A light rotor tumbles inside the swinging frame of a desk ornament. This axle carries its straight arm and turns in two sockets on the frame.

Datum: midpoint between the sockets, on their common axis.
- Bores: Ø1.9, 2.2 deep, facing each other, floors 37.5 apart. End play 0.3 to 1 mm.
- The frame can be sprung open by 2 mm to let the axle in.
- The arm is a Ø1.6 steel wire, welded across the axle at the midpoint. The wires sink 0.3 into each other. The arm's centre line must then cross the axis of rotation.
- Arm and balls weigh about 8 g. Friction must stay low, because only weak magnetic pushes turn the rotor.
- Indoor use, black finish, 100,000 a year.

Two straight wires welded crosswise would leave the arm 1.3 mm off the axis: one diameter, less the 0.3 that they sink. With 8 g on it that makes 10 g·mm of sideways unbalance, several times the friction, and the arm would hang askew. So the axle has a kink 1.3 deep at its middle, and the arm lies in it on the axis.

It is bent by CNC from 1.6 mm S235 wire, which welds well to the arm. The bends have a 3.5 mm radius, easy for this wire, and the kink takes up only the middle 8.7 mm. The straight ends are the journals. Their small radius keeps friction to about 9 g × 0.8 mm × 0.2 = 1.4 g·mm.

The length is 36.9 mm, which gives 0.6 of end play. With one end on its floor, the other needs the frame opened by about 1.7. Chamfered ends help it in. The black nickel goes on after welding.

CAD program (CadQuery, mm):

```python
"""Rotor axle. The kink lets the arm cross on the axis, once the weld has sunk it in."""

from math import cos, radians, sin
import cadquery as cq

EDGE = 0.2
SET_DOWN = 0.3  # crossed wires sink so far into each other as they are welded, and are bent to allow for it
TOUCH = 0.04  # the wire work is drawn as it lies in the jig, just touching
WIRE_D = 2
OVAL_W = 45
SOCKET_L = 5
BORE_L = 2.2
END_PLAY = 0.6
ROD_D = 1.6
KINK_R, KINK_ANGLE = 3.5, 25
SOCKET_X = (OVAL_W - WIRE_D) / 2 + TOUCH
AXLE_L = 2 * (SOCKET_X - SOCKET_L + BORE_L) - END_PLAY


def joggle(offset, radius, angle):
    """Two opposite bends that shift a wire sideways: the straight between them, and their length along the wire."""
    a = radians(angle)
    straight = (offset - 2 * radius * (1 - cos(a))) / sin(a)
    return straight, 2 * radius * sin(a) + straight * cos(a)


KINK_SLANT, KINK_RUN = joggle(ROD_D - SET_DOWN, KINK_R, KINK_ANGLE)

a = radians(KINK_ANGLE)
bend_x, bend_y = KINK_R * sin(a), KINK_R * (1 - cos(a))
slant_x, slant_y = KINK_SLANT * cos(a), KINK_SLANT * sin(a)

run = (
    cq.Workplane("XY")
    .moveTo(-AXLE_L / 2, 0)
    .lineTo(-KINK_RUN, 0)
    .tangentArcPoint((bend_x, -bend_y))
    .line(slant_x, -slant_y)
    .tangentArcPoint((2 * bend_x, 0))
    .line(slant_x, slant_y)
    .tangentArcPoint((bend_x, bend_y))
    .lineTo(AXLE_L / 2, 0)
)

axle = (
    cq.Workplane("YZ", origin=(-AXLE_L / 2, 0, 0))
    .circle(ROD_D / 2)
    .sweep(run)
    .faces("%PLANE")
    .edges()
    .chamfer(EDGE)
)

result = axle
```
